Ties the heads of three upright walls in a wafer-handling column and supports its sheet covers.

- Datum: z = 0 on top of the middle wall, y = 0 at the column's front face, y to the rear.
- Front wall: its rear face is at y = 16, with M6 screws coming through at (x ±49, z 6).
- Middle wall: y = 82 to 90, M4 threads in its top at (±14, 86).
- Rear wall: its face is at y = 199, M4 screws at (x ±34, z 6).
- Switch disc: 106 mm across, it turns at y = 108 to 109 about an axis that runs front to rear at x = 0, and its rim comes up to z = 1.
- Covers: 111.2 mm wide inside. The front one lies at z = 12 with 6 mm inside corners and has screws at (±41, 27). From y = 138 the rear one lies at z = 16.
- Load: when a runaway hits the end stop, the middle wall pushes sideways with about 1 kN for an instant, and the front wall holds.
- Indoors, clean room; 60 a year; light.

The 1 kN falls on two short side rails, so this can be an open frame and not a lid. Each rail bends as a beam fixed at both ends: 500 × 47 / 2 / 67 = 175 MPa, below the 275 at which 6061-T6 yields. I mill it from 6061-T6, 111 mm wide, 183 long and 12 thick, and anodise it black.

Three windows leave side rails 6.5 mm wide. The middle one must stay open, as the switch disc's rim turns in it. Metal stays where screws need it. The front window narrows to 70 mm beside the M6 threads, which are 12 deep. A 12 mm crossbar takes the counterbored screws into the middle wall. The rear window narrows to 56 mm beside the M4 threads.

The top edges are rounded to 6 mm to match the front cover. Behind y = 139 the top rises 4 mm. What the windows leave of that step, one strip near the seam and one at the rear, carries the higher cover.

CAD program (build123d, mm):

```python
"""Top frame."""

import math
from build123d import *

PITCH = {2: 0.4, 3: 0.5, 4: 0.7, 5: 0.8, 6: 1, 20: 1}
TAP_DRILL = {2: 1.6, 3: 2.5, 4: 3.3, 5: 4.2, 6: 5, 20: 19}
CLEAR = {2: 2.4, 3: 3.4, 4: 4.5, 6: 6.6, 8: 9}
COUNTERBORE = {2: 4.4, 3: 6.5, 4: 8, 6: 11}
SINK = {2: 1.5, 3: 7, 4: 4.5, 6: 6.5}  # depth of the counterbore
R12 = 6.5
TRAY_Z = 66
TRAY_H = 36
COLUMN_X, COLUMN_TOP, COLUMN_R, FRONT_T = 57, 268, 8, 16
COLUMN_FOOT = TRAY_Z - TRAY_H
CORNER_X, CORNER_Z = COLUMN_X - COLUMN_R, (COLUMN_FOOT + COLUMN_R, COLUMN_TOP - COLUMN_R)
WALL_X, WALL_T, MID_Y, REAR_Y = 55.5, 8, 82, 199
MID_BACK = MID_Y + WALL_T
MID_HEAD_X = 14
REAR_SCREW_X = 34
REAR_SCREW_Z = (57, CORNER_Z[1])
FRAME_Z, FRAME_T, HOOD_STEP, FRAME_X = 254, 12, 4, 49
SEAM_Y = 138
COVER_R = 6
COVER_SCREW = (41, 27)
SIDE_Y = (MID_Y + WALL_T / 2, REAR_Y + WALL_T / 2)
UP = (0, 0, 1)
FRONT = (0, -1, 0)
BACK = (0, 1, 0)
SIDES = (-1, 1)
HANG = (Align.CENTER, Align.CENTER, Align.MAX)


def outline(corners):
    """A sketch through corners (x, y) or (x, y, radius)."""
    points, turns = [Vector(*c[:2]) for c in corners], []
    for k, corner in enumerate(corners):
        p, r = points[k], corner[2] if len(corner) > 2 else 0
        a, b = (points[k - 1] - p).normalized(), (points[(k + 1) % len(points)] - p).normalized()
        half = math.acos(a.dot(b)) / 2
        turns.append((p + a * r / math.tan(half), p + (a + b).normalized() * r * (1 / math.sin(half) - 1), p + b * r / math.tan(half)) if r else (p,))
    with BuildSketch(mode=Mode.PRIVATE) as sketch:
        with BuildLine():
            for last, turn in zip(turns[-1:] + turns, turns):
                if (last[-1] - turn[0]).length > 1e-6:
                    Line(last[-1], turn[0])
                if len(turn) == 3:
                    ThreePointArc(*turn)
        make_face()
    return sketch.sketch


def mirrored(half):
    """The corners of a whole outline from those of its right half."""
    return [*half, *[(-x, *rest) for x, *rest in reversed(half)]]


def panel(x0, x1, y0, y1, r=0):
    return outline([(x0, y0, r), (x1, y0, r), (x1, y1, r), (x0, y1, r)])


def raise_(sketch, z0, z1, mode=Mode.ADD):
    extrude(Pos(0, 0, z0) * sketch, z1 - z0, dir=UP, mode=mode)


def pocket(sketch, z0, z1):
    raise_(sketch, z0, z1, Mode.SUBTRACT)


def facing(points, way):
    return [Location(Plane(origin=p, z_dir=way)) for p in points]


def drilled(points, way, d, depth):
    """Holes into the face that looks along way."""
    with Locations(facing(points, way)):
        Cylinder(d / 2, depth, align=HANG, mode=Mode.SUBTRACT)


def tapped(points, way, m, depth):
    """Blind threads; the core hole runs three pitches further."""
    drilled(points, way, m, depth)
    drilled(points, way, TAP_DRILL[m], depth + 3 * PITCH[m])


def counterbored(points, way, m, through, sink=None):
    drilled(points, way, CLEAR[m], through)
    drilled(points, way, COUNTERBORE[m], sink or SINK[m])


def pairs(points, z):
    return [(s * x, y, z) for s in SIDES for x, y in points]


FRAME_WINDOWS = ((FRONT_T + 17, MID_Y - 2), (MID_BACK + 2, SEAM_Y - 2), (SEAM_Y + 6, REAR_Y - 12))

top, step, ((a, b), (c, d), (e, f)) = FRAME_T + HOOD_STEP, SEAM_Y + 1, FRAME_WINDOWS
with BuildPart() as frame:
    extrude(Plane.XZ.offset(-FRONT_T) * outline(mirrored([(WALL_X, 0), (WALL_X, FRAME_T, COVER_R)])), REAR_Y - FRONT_T, dir=BACK)
    raise_(panel(R12 - FRAME_X, FRAME_X - R12, step, REAR_Y), FRAME_T, top)
    pocket(outline(mirrored([(35, FRONT_T + 4, R12), (35, a, 4), (FRAME_X, a, R12), (FRAME_X, b, R12)])), 0, top)
    pocket(panel(-FRAME_X, FRAME_X, c, d, R12), 0, top)
    pocket(outline(mirrored([(FRAME_X, e, R12), (FRAME_X, f, R12), (28, f, 1), (28, REAR_Y - 4, R12)])), 0, top)
    drilled(pairs([COVER_SCREW], FRAME_T), UP, 3, FRAME_T)
    counterbored(pairs([(MID_HEAD_X, SIDE_Y[0])], FRAME_T), UP, 4, FRAME_T)
    tapped(pairs([(CORNER_X, FRONT_T)], CORNER_Z[1] - FRAME_Z), FRONT, 6, 12)
    drilled(pairs([(REAR_SCREW_X, REAR_Y)], REAR_SCREW_Z[1] - FRAME_Z), BACK, 4, 12)

result = frame.part
```
